Steam from a kettle's whistle comes up through the lid right below the knob. This part must turn it aside, away from the user's fingers, without holding it back.

Datum is the lid's flat top, 21.7 mm in radius, and its centre. Four 6.5 mm holes at 11 mm radius, evenly spaced, let out up to 1.5 L of steam a second. The outlet should be larger than their 133 mm² in total. In the centre stands a spacer, 10 mm across and 8 mm high. Two tabs of the whistle, 4 mm wide, stand 0.8 mm out of the lid, up to 18 mm from its centre. The part is clamped between the spacer's top and the knob's foot, 13.5 mm across, by a 4 mm screw. The clamping force must go through the spacer and not press on the lid's thin sheet around it.

It is in plain view, and we need 200,000 a year.

A flared collar does the job: wide over the holes, narrow under the knob. I make it from 304 stainless, 0.5 mm thick, for steam and looks. It is blanked, drawn in two stages and pierced, and the trim cuts its notches from the side.

At the foot it is 20 mm in radius, which covers the holes, clears the tabs by 1.5 mm on the inside and stays within the lid's flat. It sweeps up to a small flat top with a 4.5 mm hole for the screw, where the knob stands.

It is 8 mm high including the sheet. On the 8 mm spacer its foot therefore hangs 0.5 mm above the lid, and the clamping force passes through the spacer alone.

That gap is also an outlet: 126 x 0.5 = 63 mm². Four notches, 16 mm wide and 1.7 mm high, add 109 mm². The total of about 170 mm² is well above the holes' 133 mm², and the steam leaves sideways along the lid.

The model, in CadQuery:

```python
"""Whistle cover. The origin is the centre of its foot, 0.5 mm above the lid's flat top; z is up."""

import math
import cadquery as cq

THIN = 0.5  # the cover's sheet
JETS = 4
SLEEVE_L = 8
COVER_R, COVER_GAP = 20, 0.5  # steam also leaves by the gap under its feet
COVER_H = SLEEVE_L + THIN - COVER_GAP
COVER = [(COVER_R, 0, 0), (COVER_R - 1.5, 1.8, 1.5), (21.5, 27.5, -24), (6, COVER_H - 1.5, 1.5), (0, COVER_H, 0)]
NOTCH_W, NOTCH_H = 16, 1.7
KNOB_HOLE = 4.5


def tangents(rows, left=0):
    """The straights of a course, each as its two ends, moved to the left."""
    straights = []
    for (x0, y0, r0), (x1, y1, r1) in zip(rows, rows[1:]):
        way = math.atan2(y1 - y0, x1 - x0) - math.asin((r1 - r0) / math.hypot(x1 - x0, y1 - y0))
        right = cq.Vector(math.sin(way), -math.cos(way))
        straights.append((cq.Vector(x0, y0) + right * (r0 - left), cq.Vector(x1, y1) + right * (r1 - left)))
    return straights


def course(rows, left=0):
    """Points of a course: the ends of its straights, with the middle of each arc between them."""
    straights = tangents(rows, left)
    points = list(straights[0])
    for (a, b), (c, d), (x, y, r) in zip(straights, straights[1:], rows[1:]):
        outward = ((b - a).normalized() - (d - c).normalized()).normalized()
        points += [cq.Vector(x, y) + outward * abs(r - left), c, d]
    return points


def draw(sketch, points):
    """Draw a course from its first point, where the sketch already stands."""
    sketch = sketch.lineTo(points[1].x, points[1].y)
    for middle, start, end in zip(points[2::3], points[3::3], points[4::3]):
        sketch = sketch.threePointArc((middle.x, middle.y), (start.x, start.y)).lineTo(end.x, end.y)
    return sketch


def strip(rows, left):
    """Section of a sheet of that thickness along a course."""
    near, far = course(rows), course(rows, left)[::-1]
    section = draw(cq.Workplane("YZ").moveTo(near[0].x, near[0].y), near)
    return draw(section.lineTo(far[0].x, far[0].y), far).close()


def spun(rows, wall):
    """A round shell; the course is its outer face."""
    return strip(rows, wall).revolve(360, (0, 0), (0, 1))


knob_hole = cq.Workplane("XY").circle(KNOB_HOLE / 2).extrude(COVER_H)
notches = cq.Workplane("XY").polarArray(COVER_R, 0, 360, JETS).rect(NOTCH_W, NOTCH_W).extrude(NOTCH_H)

cover = spun(COVER, THIN).cut(knob_hole).cut(notches)

result = cover
```
